- The pad clamps a pillar drill's quill at a set height when a hand lever tightens a screw behind it.
- Quill: 92 mm diameter, vertical, hardened and ground. It must not be scored.
- Bore for the pad: 14 mm, horizontal, in the iron head. Its axis passes 40 mm in front of the quill's axis.
- Distances along that bore count from the quill's axis. The bore ends at 10 mm. The M16 screw's flat end stands at 60.2 mm and moves in by 0.2 mm to clamp.
- Push: about 6 kN, from 200 N × 100 mm / (0.2 × 16 mm).
- An M5 set screw enters the bore from the front at 51 mm. Its tip stops 5 mm from the bore's axis. The pad must keep its angle and stay in place when the quill is out.
- Oil and some coolant reach it.
- 300 a year.

The screw can't press on the quill directly, because it would score the ground surface. I put a softer brass pad between them, turned from bar to 13.9 mm for the 14 mm bore and 43 mm long.

The bore passes beside the quill's axis, so the pad works as a wedge. Its inner end is scooped to the quill's 92 mm diameter and bears on an area instead of an edge. On the pad's centre line the contact faces 60 degrees away from the push. Before friction, the quill is therefore pressed with about 1 / cos 60° = 2 times the screw's force. The scoop leaves a blunt tip about 4 mm thick.

That shape only fits at one angle. A slot 5.1 mm wide takes the M5 set screw and stops the pad from turning. The slot is 9 mm long, which gives the pad 4 mm of travel for the 0.2 mm it needs, and holds it in the head when the quill is out.

The slot's floor is 4.5 mm from the pad's axis, which leaves 0.5 mm to the set screw's tip. Clamping pushes the pad forward through its 0.05 mm of play, toward the tip, and 0.45 mm is still free. A floor at 5 mm, just where the tip stops, would leave no clearance: the pad would be pushed onto the tip, which can dent the brass and make the pad stick.

CAD program (FreeCAD, mm):

```python
"""Lock pad.

The origin is on the bore's axis, 105 mm from the quill's axis. z points away from the quill, so z = -88 is 17 mm from the quill's axis; x points to the machine's back.
"""

import FreeCAD as App
import Part
from FreeCAD import Vector

RUN = 0.05
HEAD_HALF = 105
SHELF = 171
LOCK_BORE = 14
QUILL_D = 92
LOCK_AT = Vector(-HEAD_HALF, -40, 90)  # in the machine; the pad's x, y, z are the machine's y, -z, -x
LOCK_PAD = (LOCK_BORE - 2 * RUN, -88, -45)
PAD_SET_SCREW = Vector(-17, 0, -54)  # the screw's outer end, in the pad's frame


def slot(length, width, depth, place):
    """A slot that is long in z, cut from its place along +x."""
    r = width / 2
    h = length / 2 - r
    a, b = Vector(0, -r, -h), Vector(0, r, -h)
    c, d = Vector(0, r, h), Vector(0, -r, h)
    wire = Part.Wire([
        Part.Arc(a, Vector(0, 0, -length / 2), b).toShape(),
        Part.LineSegment(b, c).toShape(),
        Part.Arc(c, Vector(0, 0, length / 2), d).toShape(),
        Part.LineSegment(d, a).toShape(),
    ])
    return Part.Face(wire).extrude(Vector(depth, 0, 0)).translated(place)


d, z0, z1 = LOCK_PAD
pad = Part.makeCylinder(d / 2, z1 - z0, Vector(0, 0, z0))
quill = Part.makeCylinder(QUILL_D / 2, SHELF, Vector(-LOCK_AT.y, LOCK_AT.z, LOCK_AT.x), Vector(0, -1, 0))

result = pad.cut(quill).cut(slot(9, 5.1, 12.5, PAD_SET_SCREW))  # the screw is 12 long, so its tip clears the floor by 0.5
Part.show(result)
```
